Owners fear cutting a pet's claw too short. This part sits behind the clipper's cutting opening and stops the claw.

Measured from the pivot axis and the back face of the rear blade:
- the blades cut 1.8 mm in front of that face, and no more than 3 mm of claw may come off;
- the opening is centred 20 mm from the axis and is 5.4 mm wide;
- the part turns on a 6.0 mm collar, whose flange stands 1.5 mm behind the face;
- a wave washer, 11 mm outside, 0.8 mm high when free and 157 N/mm, sits between part and flange, and should press with 20 to 70 N;
- the grips come within 7.4 mm of the axis.

The claw pushes squarely with up to 5 N and must not lift it. It has to swing at least 90 degrees aside over the blade and stay where it is put. Expect water and bare fingers. Yearly need: 300,000.

A flat strip turning on the collar is enough, made in a progressive die from stainless 304 and tumbled so that it has no sharp edges.

Its 1 mm thickness sets the washer: 0.5 mm of room is left, so the washer is pressed in by 0.3 mm and gives about 45 N. Friction on both faces then holds the guard with roughly 3 N at the paddle.

The arm is cranked 0.5 mm away from the blade, which limits the cut to 1.8 + 0.5 = 2.3 mm.

The paddle is 9.4 mm across and centred 18 mm out, so it reaches 22.7 mm and covers the opening. The eye is 11 mm across, which clears the grips. A claw lifts the guard about the eye's far edge only at 45 x 5.5 / (20 + 5.5) = 9.7 N. With the washer at 20 N it is 4.3 N, but 5 N then lifts it by under 0.1 mm.

The 6.1 mm hole lies clear of the bends.

The part in OpenSCAD (millimetres):

```openscad
// Guard.

$fn = 96;

PADDLE_AT = 18;
PADDLE_D = 9.4;
GUARD_T = 1;
GUARD_EYE_D = 11;
GUARD_HOLE = 6.1;
GUARD_ARM_W = 7.5;
CRANK_AT = 7.5;
CRANK_H = 0.5;
CRANK_ANGLE = 15;
CRANK_R = 1.2;

crank_end = CRANK_AT + CRANK_H / tan(CRANK_ANGLE);
strip_end = PADDLE_AT + PADDLE_D;
height = CRANK_H + GUARD_T;
eps = 0.01;

// centres of the two bends, each shared by its inside and outside arcs
setback = (CRANK_R + GUARD_T / 2) * tan(CRANK_ANGLE / 2);
bend_up = [CRANK_AT - setback, GUARD_T + CRANK_R];
bend_down = [crank_end + setback, CRANK_H - CRANK_R];

function arc(c, r, from, to, steps = 8) = [
    for (i = [0 : steps])
        let (a = from + (to - from) * i / steps)
            c + r * [cos(a), sin(a)]
];

// the cranked strip, from the side
module strip() {
    rotate([90, 0, 90])
        linear_extrude(2 * GUARD_EYE_D, center = true)
            polygon(concat(
                [[-GUARD_EYE_D, 0]],
                arc(bend_up, CRANK_R + GUARD_T, -90, CRANK_ANGLE - 90),
                arc(bend_down, CRANK_R, 90 + CRANK_ANGLE, 90),
                [[strip_end, CRANK_H], [strip_end, height]],
                arc(bend_down, CRANK_R + GUARD_T, 90, 90 + CRANK_ANGLE),
                arc(bend_up, CRANK_R, CRANK_ANGLE - 90, -90),
                [[-GUARD_EYE_D, GUARD_T]]
            ));
}

// eye, arm and paddle
module outline() {
    difference() {
        union() {
            circle(d = GUARD_EYE_D);
            translate([-GUARD_ARM_W / 2, 0])
                square([GUARD_ARM_W, PADDLE_AT]);
            translate([0, PADDLE_AT])
                circle(d = PADDLE_D);
        }
        circle(d = GUARD_HOLE);
    }
}

intersection() {
    strip();
    translate([0, 0, -eps])
        linear_extrude(height + 2 * eps)
            outline();
}
```
